Floor of a spraying drone's rear equipment box. Millimetres; x across to the aircraft's left, y rearward from its centre.

1. Beams at x ±145.5, 25 wide: M4 at y 120, 130, 140.
2. Arms start at (0, 243), heading along y, and (±157.7, 198.2), heading 20° rearward of x. Clamp bolts: M4, 12 and 36 inboard, 25 either side. At 24 inboard, an M4 screw (left, facing outward) and a locating 7 mm head (right). Pull: 1.9 kN in plane. A 58 wide seal stands on the last 6 mm.
3. Battery 198 × 76 (centre y 95) and tank 240 × 170 (y −38) pass through. Their 10 mm posts, on 3.5 mm screws from below: (±99.5, 80), in 10.6 wide grooves down the battery's sides, and (±116.9, 43.9).
4. Pressed 4.2 pillars: (±81, 143), (±54, 164). Connector, 10: (−36, 176). Hose tee, 3.5 mm screw: (72, 198). Lamp, M3: (−61, 226), (−49, 226). Wall tabs, 10 × 1.5: (±114, 135.75).
5. Cover screws above: (±92, 218), (±156, 155).
6. Water drains. 500 yearly.

Everything here is a flat pattern of holes, and 500 a year doesn't pay for a press tool. I laser-cut it from 2 mm 6061 sheet, ream the pillar holes for their press fit, and anodise it.

An arm's 1.9 kN reaches the sheet through four M4 bolts: 1,900 / (4 × 4 × 2) = 59 MPa of bearing, which 2 mm carries easily. A 7.2 mm hole fits round each locating screw head, so the clamp finds its place before the bolts go in.

The battery opening is 201 mm wide, 1.5 mm clear on each side. Beside it, two fingers 27.5 mm wide reach forward to y 38 and hold the posts. Small round pads carry the battery's posts into the opening.

A tongue under each arm extends the edge to the arm's shoulder and gives the seal a floor. The four 9 mm holes let a screwdriver reach the cover screws, and drain the box.

The part in CadQuery (millimetres):

```python
"""Rear lower deck."""

import math
import cadquery as cq

SIDE_MOTOR, SIDE_HEADING, SIDE_REACH = (745, 412), 20, 625  # reach: from the root's shoulder to the rotor's axis
END_MOTOR, END_REACH = 680, 437
M3_CLEAR = 3.4
M4_CLEAR = 4.5
TAPPING_CLEAR = 3.9
BEAM_X = 145.5
BEAM_W = 25
DECK_T, DECK_START, DECK_INSET = 2, 112, 5
DECK_SCREW_Y = (120, 130, 140)
CLAMP_L = 36
CLAMP_BOLT_X = 12
CLAMP_BOLT_Y = 25
CLAMP_PILOT = 7.2  # round the heads of the screws that close a clamp, which locate it
BULKHEAD_Y, BULKHEAD_T, BULKHEAD_TAB_X, BULKHEAD_TAB_W, BULKHEAD_PLAY = 135, 1.5, 114, 10, 0.15  # it shuts an end box toward the tank
SEAL_T = 6
SEAL_R = 29
CLAMP_MID = -SEAL_T - CLAMP_L / 2
POST_D = 10
TANK_PLAY = 1
COVER_FACE, COVER_BULGE, COVER_BULGE_W = 239, 3, 38
COVER_SIDE = 51  # the crease beside a side arm, from its axis
COVER_CORNER_R = 14
COVER_BOSSES = [(side * x, y) for side in (1, -1) for x, y in ((92, 218), (156, 155))]  # clear of all leads
ACCESS_D = 9
TANK_Y = 38
TANK_R = 25
TANK_LOWER = (240, 170)
TANK_POSTS = [(TANK_LOWER[0] / 2 - TANK_R + (TANK_R + POST_D / 2 + TANK_PLAY) * math.sqrt(0.5), TANK_Y + end * (TANK_LOWER[1] / 2 - TANK_R + (TANK_R + POST_D / 2 + TANK_PLAY) * math.sqrt(0.5))) for end in (-1, 1)]
BATTERY_W = 198
BATTERY_D = 76
BATTERY_Y = -95
BATTERY_POST = (99.5, -80)
FINGER_X, FINGER_TIP = BEAM_X - BEAM_W / 2 - DECK_INSET, -TANK_POSTS[0][1] - 6  # the rear decks' fingers
BOARD_Y = 161
STANDOFF_D = 4.2
BOARD_HOLES = [(side * x, y) for side in (1, -1) for x, y in ((81, -18), (54, 3))]
OUTLETS, OUTLET_Y = {"sense": -36}, 15  # sealed M8 socket under the circuit board, which reaches out through the deck; the rear board serves only the state lamp
M8_HOLE = 10.2
HOSE_TEE = (-72, -198)
STATE_LAMP_X, STATE_LAMP_SCREW_Y = 55, 226


def tan(degrees):
    return math.tan(math.radians(degrees))


def at(root, x, y):
    """Where a point in a root's frame lies on the deck."""
    return (root * cq.Location((x, y, 0))).toTuple()[0][:2]


def rounded(corners, inset=0):
    """A plate from anticlockwise corners (x, y, radius), with every side moved inward by inset."""
    points, radii = [], []
    for a, b, c in zip(corners[-1:] + corners[:-1], corners, corners[1:] + corners[:1]):
        u = cq.Vector(b[0] - a[0], b[1] - a[1]).normalized()
        v = cq.Vector(c[0] - b[0], c[1] - b[1]).normalized()
        miter = inset / (1 + u.dot(v))
        points.append((b[0] - (u.y + v.y) * miter, b[1] + (u.x + v.x) * miter))
        radii.append(b[2] and b[2] - math.copysign(1, u.cross(v).z) * inset)
    plate = cq.Workplane("XY").polyline(points).close().extrude(DECK_T)
    for (x, y), r in zip(points, radii):
        if r:
            plate = plate.edges(cq.selectors.NearestToPointSelector((x, y, DECK_T / 2))).fillet(r)
    return plate


def rounded_rect(width, height, radius):
    """A centred rectangular plate with rounded corners."""
    return cq.Workplane("XY").box(width, height, DECK_T, centered=(True, True, False)).edges("|Z").fillet(radius)


def both_sides(half):
    """Corners on the +x side, followed by their mirror images."""
    return half + [(-x, y, r) for x, y, r in reversed(half)]


END_ROOT = cq.Location((0, END_MOTOR - END_REACH, 0), (0, 0, 1), 90)
SIDE_ROOTS = [cq.Location((s * SIDE_MOTOR[0], SIDE_MOTOR[1], 0), (0, 0, 1), 90 - s * (90 - SIDE_HEADING)) * cq.Location((-SIDE_REACH, 0, 0)) for s in (1, -1)]
BOX_ROOTS = [SIDE_ROOTS[0], END_ROOT, SIDE_ROOTS[1]]  # the three arms of an end box
CLAMP_BOLTS = [(CLAMP_MID + a * CLAMP_BOLT_X, b * CLAMP_BOLT_Y) for a in (1, -1) for b in (1, -1)]
DECK_SCREWS = [(s * BEAM_X, y) for s in (1, -1) for y in DECK_SCREW_Y]
REAR_POSTS = [(s * x, -y) for s in (1, -1) for x, y in (BATTERY_POST, TANK_POSTS[0])]
STATE_LAMP_SCREWS = [(-STATE_LAMP_X + dx, STATE_LAMP_SCREW_Y) for dx in (-6, 6)]


def box_outline():
    """Half of an end box's outline at the cover's rim, from the crease out to the end arm."""
    face_x, face_y = at(SIDE_ROOTS[0], -1, 0)
    crease_x, crease_y = at(SIDE_ROOTS[0], -1, -COVER_SIDE)
    corner_x = face_x - (COVER_FACE - face_y) * tan(SIDE_HEADING)
    return [(crease_x, crease_y, COVER_CORNER_R), (corner_x, COVER_FACE, COVER_CORNER_R),
            (COVER_BULGE_W + 3 * COVER_BULGE, COVER_FACE, 8), (COVER_BULGE_W, COVER_FACE + COVER_BULGE, 8)]


deck = rounded(both_sides([(BEAM_X + BEAM_W / 2 + DECK_INSET - 1, DECK_START - DECK_INSET, 0)] + box_outline()), DECK_INSET)

# a tongue under each arm's seal
tongue = rounded_rect(2 * SEAL_T, 2 * SEAL_R, 1).val()
for root in BOX_ROOTS:
    deck = deck.union(cq.Workplane(obj=tongue.moved(root * cq.Location((-SEAL_T, 0, 0)))))

# two fingers reach forward beside the battery, to the tank's corners
fingers = (
    cq.Workplane("XY")
    .box(2 * FINGER_X, DECK_START + 1 - FINGER_TIP, DECK_T, centered=(True, False, False))
    .translate((0, FINGER_TIP, 0))
)
deck = (
    deck.union(fingers)
    .cut(rounded_rect(BATTERY_W + 3, BATTERY_D + 43, 2).translate((0, -BATTERY_Y - 20, 0)))
    .cut(rounded_rect(TANK_LOWER[0] + 4, TANK_LOWER[1] + 4, TANK_R + 2).translate((0, -TANK_Y, 0)))
)

plate = cq.Workplane("XY").add(deck.val()).pushPoints(REAR_POSTS).circle(POST_D / 2 - 0.2).extrude(DECK_T)

for spots, d in (
    (REAR_POSTS, TAPPING_CLEAR),
    (DECK_SCREWS + [at(root, x, y) for root in BOX_ROOTS for x, y in CLAMP_BOLTS], M4_CLEAR),
    ([at(root, CLAMP_MID, -CLAMP_BOLT_Y) for root in BOX_ROOTS], CLAMP_PILOT),
    ([at(root, CLAMP_MID, CLAMP_BOLT_Y) for root in BOX_ROOTS], M4_CLEAR),
    (COVER_BOSSES, ACCESS_D),
    ([(x, BOARD_Y + y) for x, y in BOARD_HOLES], STANDOFF_D),
    ([(x, BOARD_Y + OUTLET_Y) for x in OUTLETS.values()], M8_HOLE),
    ([(-HOSE_TEE[0], -HOSE_TEE[1])], TAPPING_CLEAR),
    (STATE_LAMP_SCREWS, M3_CLEAR),
):
    plate = plate.pushPoints(spots).circle(d / 2).cutBlind(DECK_T)

plate = (
    plate.pushPoints([(s * BULKHEAD_TAB_X, BULKHEAD_Y + BULKHEAD_T / 2) for s in (1, -1)])
    .slot2D(BULKHEAD_TAB_W + 2.5, BULKHEAD_T + 2 * BULKHEAD_PLAY)
    .cutBlind(DECK_T)
)

result = plate
```
